Three small gears drive a drone's camera pod and need a cover that also holds them in place. Measure outward from the craft's centreline, and rearward from the pod's tilt axis.

The gears have 4.4 mm tip radius and stand at 0, 8 and 16 mm. The pod's gear has its outer face at 13.0, the other two at 12.6. The middle gear turns on a fixed pin that ends at 13.05, and the rear gear's shaft ends at 12.9. Behind them is the bracket's side plate, outer face at 10.85. Round the tilt axis it is a disc of 5.1 mm radius; further back it reaches 4.65 mm below the axis and ends 20.65 mm behind it, and its top edge climbs from 4.65 to 6.5 mm above the axis between about 5 and 11.5 mm back. From 14.9 mm back, the bracket's sole lies underneath, its top 5.7 mm below the axis. From 10.5 mm back, gears and plate stand in a window of the craft's keel, with its edges 14.3 mm to the side and 21.9 mm to the rear. One 1.4 mm screw is available, 16 mm behind and 14.8 mm above the axis, on a face at 9.9. The pod turns inside 9.6.

The pod's gear carries an O-ring, 2 mm bore and 1 mm cord, in an open recess 3.7 across and 1.2 deep. It must rub on something fixed with about 2.5 mN m, so that gear play doesn't shake the picture. 100,000 a year.

The O-ring needs a fixed core, so a 2 mm pin stands inside the cover, on the tilt axis. Between it and the 3.7 mm recess the 1 mm cord is squeezed to 0.85 mm. The drag of about 2.5 mN m is an estimate to test. The pin's tip stops 0.1 mm from the recess's floor and keeps the gear home; its wider shoulder does the same for the ring.

The rest is a shell 0.95 mm thick. It drops over the side plate with 0.04 to 0.05 mm to spare, and that locates it, so a single screw through a raised ear is enough. The arm's inside clears the idler and servo gear faces by about 0.5 mm, and the tip of the idler's pin by 0.1 mm. Over the pod's gear the cover swells into a round dome, 12.2 mm across, which gives the pin a root.

It carries little load, so plain HIPS does. All its features face inward and draw in one direction. Straight walls and a straight pin would drag along the mould at each of 100,000 shots a year; they need about 0.5 degrees of draft. So the walls narrow by 0.6 degrees from the rim outward, inside and out, and the pin by as much toward its tip. That moves no wall by more than about 0.03 mm, and at the side plate's outer face it takes 0.01 mm of the play.

The model, in FreeCAD:

```python
"""Cheek left."""

import math
import FreeCAD as App
import Part
from FreeCAD import Vector

THIN = 0.95
DRAFT = 0.6
SMALL = dict(d=1.4, pilot=1.1, clear=1.6, head=2.7, boss=3.1)
PLAY = 0.1
FORK_Y, ARM_Y, ARM_H, ARM_RISE, CHEEK_R, CHEEK_Y, CHEEK_ROUND = 9.9, 14.1, 5.65, 7.5, 6.1, 15.6, 3.8
O_RING = (2, 1)
O_RING_SEAT = 1.2
MODULE = 0.5
TEETH = 16
GEAR_W = 2
GEAR_STEP, GEAR_OUT = MODULE * TEETH, FORK_Y + THIN + 0.15 + GEAR_W
EAR_Z = 14.8
EAR_REACH = (-4.5, 2.3)


def tan(a):
    return math.tan(math.radians(a))


def outline(corners, z, inset=0):
    """A counterclockwise polygon at height z, its corners (x, y, radius), drawn in by the inset."""
    points = [Vector(x, y, z) for x, y, r in corners]
    bends = []
    for i, (x, y, r) in enumerate(corners):
        before = (points[i] - points[i - 1]).normalize()
        after = (points[(i + 1) % len(points)] - points[i]).normalize()
        inward = Vector(-before.y - after.y, before.x + after.x, 0)
        p = points[i] + inward * (inset / (1 + before.dot(after)))
        if r:
            # an inset tightens outer corners and widens inner ones
            r -= math.copysign(inset, before.x * after.y - before.y * after.x)
        half = before.getAngle(after) / 2
        reach = r * math.tan(half)
        middle = p + (after - before).normalize() * (r / math.cos(half) - r)
        bends.append((r, p - before * reach, middle, p + after * reach))

    edges = []
    for i, (r, start, middle, end) in enumerate(bends):
        if r:
            edges.append(Part.Arc(start, middle, end).toShape())
        edges.append(Part.LineSegment(end, bends[(i + 1) % len(bends)][1]).toShape())
    return Part.Wire(edges)


def prism(corners, low, high, inset=0):
    """A plan outline raised from low to high, narrowing by the draft."""
    lean = (high - low) * tan(DRAFT)
    return Part.makeLoft([outline(corners, low, inset), outline(corners, high, inset + lean)], True, True)


def turned(points):
    """A section (radius, height) revolved about Z."""
    section = [Vector(x, 0, z) for x, z in points]
    face = Part.Face(Part.makePolygon(section + section[:1]))
    return face.revolve(Vector(0, 0, 0), Vector(0, 0, 1), 360)


def arm_corners():
    """Profile of a cheek's arm about the pivot, X toward the tail and Y up."""
    end = 2 * GEAR_STEP + ARM_H
    return [(-1, -ARM_H, 0), (end, -ARM_H, 2), (end, ARM_RISE, 2),
            (GEAR_STEP + 3.5, ARM_RISE, 2), (GEAR_STEP - 3, ARM_H, 2), (-1, ARM_H, 0)]


def cheek_skin(inset=0):
    """Dome and arm, full size at the rim and narrowing outward by the draft."""
    height = CHEEK_Y - inset - FORK_Y
    lean = height * tan(DRAFT)
    dome = Part.makeCone(CHEEK_R - inset, CHEEK_R - inset - lean, height, Vector(0, 0, FORK_Y))
    rim = max(dome.Edges, key=lambda e: e.CenterOfMass.z)
    dome = dome.makeFillet(CHEEK_ROUND - inset, [rim])

    arm = prism(arm_corners(), FORK_Y, ARM_Y - inset, inset)
    top = max(arm.Faces, key=lambda f: f.CenterOfMass.z)
    arm = arm.makeFillet(1.5 - inset * 1.25, top.Edges)
    arm = arm.cut(Part.makeBox(11.5, 40, 20, Vector(-10, -20, 0)))
    return arm.fuse(dome).removeSplitter()


cover = cheek_skin()

# ear
x0, x1 = (2 * GEAR_STEP + x for x in EAR_REACH)
y0, y1 = ARM_RISE - 0.5, EAR_Z + 2
ear = prism([(x0, y0, 0.4), (x1, y0, 0.4), (x1, y1, 0.4), (x0, y1, 0.4)], FORK_Y, FORK_Y + THIN)
cover = cover.fuse(ear).removeSplitter()

hole = Part.makeCylinder(SMALL["clear"] / 2, ARM_Y - FORK_Y, Vector(2 * GEAR_STEP, EAR_Z, FORK_Y))
cover = cover.cut(cheek_skin(THIN)).cut(hole)

# the pin that the friction ring grips; it keeps ring and pod gear home, and widens toward its root by the draft
r, shoulder, tip, root = O_RING[0] / 2, GEAR_OUT + PLAY, GEAR_OUT - O_RING_SEAT + PLAY, CHEEK_Y - THIN / 2
pin = turned([(0, tip), (r - 0.3, tip), (r, tip + 0.3), (r + (shoulder - tip - 0.3) * tan(DRAFT), shoulder),
              (r + 0.6, shoulder), (r + 0.6 + (root - shoulder) * tan(DRAFT), root), (0, root)])
cover = cover.fuse(pin).removeSplitter()

result = cover
Part.show(result)
```
